Design the piece between a robot's flange and a floating deburring spindle. Datum: the flange face, x outward along its axis, z up.

The flange is ISO 9409-1-31.5-4-M5, a 40 mm round that stands 7 mm proud, with its 5 mm pin hole at the top. The spindle hangs from a flat plate that lies at z 33; the plate has M5 screws at x 20 and 48, y ±16, and 6 mm dowels at x 34, y ±16. A blow nozzle is screwed on at y 24 (M4, x 36, z -19 and 0), and a cable bracket at y -24 (M5, x 14 and 40, z 0).

The spindle's axis is at x 110; its housing is 96 mm round, so its near side is at x 62. The tool weighs about 4 kg, and cutting adds 33 N up to 160 mm below the flange axis. The tool must return to the same place after removal. 50 a year.

Four neighbours each need a flat face here, square or parallel to the others, so the natural shape is a block: aluminium 6061-T6, 60 × 48 × 59 mm, milled from bar in two set-ups on a five-axis machine.

The back has a 40 mm recess, 2 mm deep, that fits over the flange and centres the tool. A 5 mm pin clocks it. If the screws ever slipped, cutting would load the pin with 33 × 160 / 15.75 = 335 N, which is little.

The M5 flange screws clamp 9 mm of metal. Their heads go down 9.5 mm counterbores from the front, so a long key reaches them while the plate and its spindle are off. With these on, the housing stands 4 mm in front of the block and bars the key: the plate goes on last and comes off first. The top threads are 12 mm deep; with the drill's point they end about 2 mm above those counterbores.

Two 6 mm dowel holes in the top, 8 mm deep, locate the plate. The side threads are blind too. The block is anodised, with its fits masked.

The part in CadQuery (millimetres):

```python
"""Tool block. Sits on the ISO 9409-1-31.5-4-M5 flange."""

import cadquery as cq

PITCH = {3: 0.5, 4: 0.7, 5: 0.8, 6: 1, 8: 1.25, 10: 1.5, 12: 1.75, 16: 2}  # ISO 261, coarse
CLEAR = {3: 3.4, 4: 4.5, 5: 5.5, 6: 6.6, 8: 9, 10: 11}  # ISO 273, medium


def tapped(m, depth, places):
    """Blind threads down from the workplane's points, with the tap drill's hole and point under them."""
    core, floor = round(m - PITCH[m], 1), -depth - 3 * PITCH[m]
    thread = (
        cq.Workplane("XZ")
        .polyline([
            (0, 0),
            (m / 2, 0),
            (m / 2, -depth),
            (core / 2, -depth),
            (core / 2, floor),
            (0, floor - 0.18 * core),
        ])
        .close()
        .revolve(360, (0, 0, 0), (0, 1, 0))
        .val()
    )
    return places.eachpoint(lambda place: thread.moved(place), useLocalCoordinates=True)


out, out_pcd, out_n = 40, 31.5, 4
FLOAT_TOP = 33
BLOCK, BLOCK_SCREWS, NOZZLE_X = (58, 24, -26), [(20, 16), (20, -16), (48, 16), (48, -16)], 36
BLOCK_PINS = [(34, 16), (34, -16)]

length, half, low = BLOCK

NOZZLE_SCREWS = cq.Workplane("ZX", origin=(0, half, 0)).pushPoints([(z, NOZZLE_X) for z in (-19, 0)])
TOOL_SCREWS = cq.Workplane("XZ", origin=(0, -half, 0)).pushPoints([(x, 0) for x in (14, 40)])


def output_screws(x=0):
    return cq.Workplane("YZ", origin=(x, 0, 0)).polarArray(out_pcd / 2, 180 / out_n, 360, out_n)


flange_pin = (
    cq.Workplane("XY", origin=(0, 0, out_pcd / 2))
    .polyline([(0, 0), (0, 2.5), (7, 2.5), (8, 0)])
    .close()
    .revolve(360, (0, 0, 0), (1, 0, 0))
)

result = (
    cq.Workplane("XY", origin=(-2, -half, low))
    .box(length + 2, 2 * half, FLOAT_TOP - low, centered=False)
    .cut(cq.Workplane("YZ", origin=(-2, 0, 0)).circle(out / 2).extrude(2))
    .cut(output_screws().circle(CLEAR[5] / 2).extrude(9))
    .cut(output_screws(9).circle(9.5 / 2).extrude(length - 9))
    .cut(flange_pin)
    .cut(tapped(5, 12, cq.Workplane("XY", origin=(0, 0, FLOAT_TOP)).pushPoints(BLOCK_SCREWS)))
    .cut(tapped(4, 10, NOZZLE_SCREWS))
    .cut(tapped(5, 11, TOOL_SCREWS))
    .cut(cq.Workplane("XY", origin=(0, 0, FLOAT_TOP)).pushPoints(BLOCK_PINS).circle(6 / 2).extrude(-8))
)
```
